A passer-by should see from above how far a quarter-turn valve is open, by a part that turns with the actuator's shaft under a clear window, against a fixed mark on the actuator's cover that starts 24.5 mm from the shaft's axis. The shaft ends in a flat face 11 mm across with an M4 thread for a screw with an 8 mm head, and turns 90 degrees anticlockwise, seen from above, as the valve opens; the part's angle is set last, after the switches. The cover must lift off over it through a hole that narrows to 45.4 mm, the window's rim lies 3.4 mm above the shaft's end, the space is enclosed at -20 to 50 °C, and we build 3,000 actuators a year with one each.

This part only has to be read, so it is a flat disc of 1 mm aluminium. A laser cuts the outline and engraves the scale and its two words in the same set-up.

The disc is 42 mm across. That leaves 1.7 mm all round when the cover is lifted off, and brings the scale close to the fixed mark.

Its 4.5 mm hole is plain, with no key or flat. The M4 screw clamps it by friction, so the fitter can set it at any angle once the switches are set. The mark is away with the cover then, so with the valve shut he points the "shut" line to where the mark will stand, and checks it through the window when the cover is back on.

Seven lines, 15 degrees apart, cover the quarter turn. The two end lines run from 6 to 20 mm radius, clear of the screw's head, and the five between them only from 15 mm, so the end positions stand out. The scale runs clockwise from its "shut" line: it lies clockwise of the mark when the valve is shut and anticlockwise when it is open.

The two end lines are alike, and without a word a passer-by could take a shut valve for an open one. So SHUT and OPEN are engraved along them, in letters 4 mm high, on the sides away from the other lines. Both words read outward, so the one at the mark always reads the same way.

The lines are 1 mm wide. At 1 m, a line of 0.15 mm would span half a minute of arc, and a good eye resolves about one; these span 3.4, and the letters' 0.6 mm strokes span 2. Lines and letters are filled with black paint, and what is left on the face is wiped off while wet.

The fixed mark on the cover is still 0.15 mm wide and bare. The cover's designer is asked to make it 1 mm wide and fill it with black paint too, or there is nothing to read the disc against.

The part in FreeCAD (millimetres):

```python
"""Dial."""

import FreeCAD as App
import Part
from FreeCAD import Vector

CLEAR = {2: 2.4, 3: 3.4, 4: 4.5, 5: 5.5, 6: 6.6, 8: 9}
DIAL_D = 42
DIAL_T = 1
TICK_W = 1  # to be read at 1 m; lines and letters are filled with black paint
TICK_DEEP = 0.3
DIAL_TICKS = [(-90 - 15 * k, 6 if k % 6 == 0 else 15, 20) for k in range(7)]  # angle, from and to radius
WORDS = [("SHUT", -90, 1.3), ("OPEN", -180, -5.3)]  # angle of its line, and how far to the left of it the letters stand
WORD_START, LETTER_STEP, LETTER_STROKE = 6, 3.6, 0.6
# Strokes of letters 4 high and 2.6 wide: x and y of the start, angle, length
LEFT, RIGHT = (0.3, 0, 90, 4), (2.3, 0, 90, 4)
TOP, MIDDLE, FOOT = (0, 3.7, 0, 2.6), (0, 2, 0, 2.6), (0, 0.3, 0, 2.6)
LETTERS = {
    "S": [TOP, (0.3, 2, 90, 2), MIDDLE, (2.3, 0, 90, 2), FOOT],
    "H": [LEFT, MIDDLE, RIGHT],
    "U": [LEFT, FOOT, RIGHT],
    "T": [TOP, (1.3, 0, 90, 4)],
    "O": [LEFT, TOP, RIGHT, FOOT],
    "P": [LEFT, TOP, MIDDLE, (2.3, 2, 90, 2)],
    "E": [LEFT, TOP, MIDDLE, FOOT],
    "N": [LEFT, (0.3, 3.7, -59.5, 3.94), RIGHT],
}


def make_ring(bore, d, length):
    return Part.makeCylinder(d / 2, length).cut(Part.makeCylinder(bore / 2, length))


def engrave(shape, z, ticks):
    lines = []
    for angle, start, end in ticks:
        line = Part.makeBox(end - start, TICK_W, TICK_DEEP, Vector(start, -TICK_W / 2, z - TICK_DEEP))
        line.rotate(Vector(0, 0, 0), Vector(0, 0, 1), angle)
        lines.append(line)
    return shape.cut(lines)


def engrave_word(shape, z, word, angle, foot):
    """The word reads outward along the line at this angle."""
    strokes = []
    for k, letter in enumerate(word):
        for x, y, lean, length in LETTERS[letter]:
            at = Vector(WORD_START + k * LETTER_STEP + x, foot + y, 0)
            stroke = Part.makeBox(length, LETTER_STROKE, TICK_DEEP, Vector(at.x, at.y - LETTER_STROKE / 2, z - TICK_DEEP))
            stroke.rotate(at, Vector(0, 0, 1), lean)
            stroke.rotate(Vector(0, 0, 0), Vector(0, 0, 1), angle)
            strokes.append(stroke)
    return shape.cut(strokes)


dial = make_ring(CLEAR[4], DIAL_D, DIAL_T)
dial = engrave(dial, DIAL_T, DIAL_TICKS)
for word, angle, foot in WORDS:
    dial = engrave_word(dial, DIAL_T, word, angle, foot)

result = dial
Part.show(result)
```
